- Carries 0.1 A at 5 V from a floor robot's top cover to a water pump in a module that slides in from the rear.
- Datum: the cover's boss, which faces down at z 0 and has a 1.7 mm hole at x 0; x runs aft.
- A second boss, 2.8 mm across, faces down at x 5 and has a peg 1.8 mm thick and 1.3 long.
- The mating plate is nickelled, 6 mm wide and centred at x 20, with its face at z −4.6. The module may sit 0.1 mm lower or 0.3 higher.
- The module's top passes below at z −5.0 on its way in.
- A wire arrives from the front at x −4.
- A second contact lies alongside, 8 mm away.
- Damp air, thousands of insertions; 60,000 a year.

It has to be spring and conductor at once, so I take hard-rolled phosphor bronze strip, 0.4 mm thick and 5 mm wide, which leaves 3 mm to its neighbour. It is pierced, blanked and formed on a multi-slide, then nickel plated against the damp.

A screw through a 2.4 mm hole holds it, and a 2 mm hole on the peg keeps it from turning. The short tail in front takes the wire.

From x 8 the leaf slopes down to a round bend at x 20, then turns up, so the incoming plate slides under it. Free, the bend hangs 0.7 mm below the plate's face. The leaf springs over the 13.6 mm from the second boss's edge, and bows a little over the 4.3 mm between that edge and the screw's 4.2 mm head. That makes about 2.8 N/mm, which gives 2.0 N. With the module 0.3 mm high it is 2.8 N and about 290 MPa, which the hard-rolled strip bears. With the module 0.1 mm low 1.7 N is left, or 1.1 N if the slope is also formed one degree too flat, which lifts the bend 0.2 mm. Nickel on nickel wants about 1 N in damp air.

A bend only 0.15 mm below the face would clear the module's top, but it would press with 0.4 N, or some 0.14 N on a low module, and that one degree would lift it off the plate. At 0.7 mm the bend rubs over the module's top on the way in, and its upturned end lets it climb. Contact and wear over thousands of insertions have to be tested.

CAD program (FreeCAD, mm):

```python
"""Leaf contact."""

import math
import FreeCAD as App
import Part
from FreeCAD import Vector

STRIP_T = 0.4
TANK_TOP = 57
CONTACTS = [(70, 69.5), (70, 77.5)]
LEAF_X = 50
LEAF_Z = 62
LEAF_PEG = 5

LEAF_W, LEAF_BENDS = 5, [(-4, 0), (8, 0), (CONTACTS[0][0] - LEAF_X, TANK_TOP + STRIP_T - 0.45 - LEAF_Z), (CONTACTS[0][0] - LEAF_X + 4, TANK_TOP + 2.5 - LEAF_Z)]  # free, the round bend's underside hangs 0.7 below the plate's face


def strip_side(points, radius, offset):
    """Edges of one face of the strip, offset to the left of its centre line, with round bends."""
    edges = []
    start = None
    for a, p, b in zip(points, points[1:], points[2:]):
        u, v = (p - a).normalize(), (b - p).normalize()
        nu, nv = Vector(-u.z, 0, u.x), Vector(-v.z, 0, v.x)
        turn = math.copysign(1, nu.dot(v))
        setback = radius * math.tan(u.getAngle(v) / 2)
        centre = p - u * setback + nu * (turn * radius)
        if start is None:
            start = a + nu * offset
        arc_start = p - u * setback + nu * offset
        arc_mid = centre + (p - centre).normalize() * (radius - turn * offset)
        arc_end = p + v * setback + nv * offset
        edges.append(Part.LineSegment(start, arc_start).toShape())
        edges.append(Part.Arc(arc_start, arc_mid, arc_end).toShape())
        start = arc_end
    end = points[-1] + nv * offset
    edges.append(Part.LineSegment(start, end).toShape())
    return edges, points[0] + Vector(0, 0, offset), end


def leaf_holes():
    return [
        Part.makeCylinder(2.4 / 2, 2, Vector(0, 0, -1)),
        Part.makeCylinder(2 / 2, 2, Vector(LEAF_PEG, 0, -1)),
    ]


centre_line = [Vector(x, -LEAF_W / 2, z - STRIP_T / 2) for x, z in LEAF_BENDS]
top, top_start, top_end = strip_side(centre_line, 1 + STRIP_T / 2, STRIP_T / 2)
bottom, bottom_start, bottom_end = strip_side(centre_line, 1 + STRIP_T / 2, -STRIP_T / 2)
profile = Part.Wire(
    top
    + [Part.LineSegment(top_end, bottom_end).toShape()]
    + bottom[::-1]
    + [Part.LineSegment(bottom_start, top_start).toShape()]
)
leaf = Part.Face(profile).extrude(Vector(0, LEAF_W, 0))
leaf = leaf.cut(leaf_holes())

result = leaf
Part.show(result)
```
